Three of these tie the front posts of a flat-pack dresser together, one above each drawer, so 60,000 are made a year. The posts' inner edges are 776 mm apart and 22 mm thick; drawer fronts close 0.5 mm ahead of the posts' front faces, which are the datum. Between two drawer boxes there is 64 mm of height. The uppermost rail has 48 mm, and its upper edge supports the moulding under the top, with up to 440 N at mid-span when someone leans on the front of the changing surface. The buyer joins it to the posts at home with a screwdriver, and its front shows whenever a drawer is open.

A plain strip does this: pine, 776 x 18 x 40 mm, painted, with its front flush with the posts. At 40 mm high it clears the drawer boxes above and below. With 440 N at the middle the moment is 440 x 776 / 4 = 85,400 N mm; over a section modulus of 4,800 mm³ that is 17.8 MPa, within pine's strength even with no help from the top.

For the home joint I use a cam fitting and a dowel at each end. The cam pulls the rail up to the post, and the dowel stops it from turning. The cam's 15 mm bore opens at the rear, 24 mm from the end, and is 12.5 mm deep, so 5.5 mm of wood keeps the front clean.

Cam and dowel sit 8 mm below and 11 mm above the middle. That leaves 4.5 mm of wood under the cam bore and 5 mm over the dowel.

CAD program (OpenSCAD, mm):

```openscad
// Front rail. The origin is the middle of the inner face.

$fn = 96;

SIDES = [-1, 1];  // left and right
BOARD = 18;
HALF = 388;
FRONT_RAIL_H = 40;
// from a rail's middle
RAIL_CAM_Z = -8;
RAIL_DOWEL_Z = 11;
CAM_D = 15;
CAM_H = 12;
CAM_AXIS = 8;
CAM_REACH = 24;
DOWEL_D = 8;
DOWEL_L = 30;
DOWEL_IN = 12;
eps = 0.01;

// A dowel-sized bore into the rail's end on side s.
module end_bore(s, z, depth) {
    translate([s * HALF, -CAM_AXIS, z])
        rotate([0, -s * 90, 0])
            translate([0, 0, -eps])
                cylinder(d = DOWEL_D, h = depth + eps);
}

module cams() {
    for (s = SIDES)
        translate([s * (HALF - CAM_REACH), eps, RAIL_CAM_Z])
            rotate([90, 0, 0])
                cylinder(d = CAM_D, h = CAM_H + 0.5 + eps);
}

module rail() {
    height = FRONT_RAIL_H;

    difference() {
        translate([-HALF, -BOARD, -height / 2])
            cube([2 * HALF, BOARD, height]);

        cams();

        for (s = SIDES) {
            end_bore(s, RAIL_CAM_Z, CAM_REACH);
            end_bore(s, RAIL_DOWEL_Z, DOWEL_L - DOWEL_IN + 1);
        }
    }
}

rail();
```
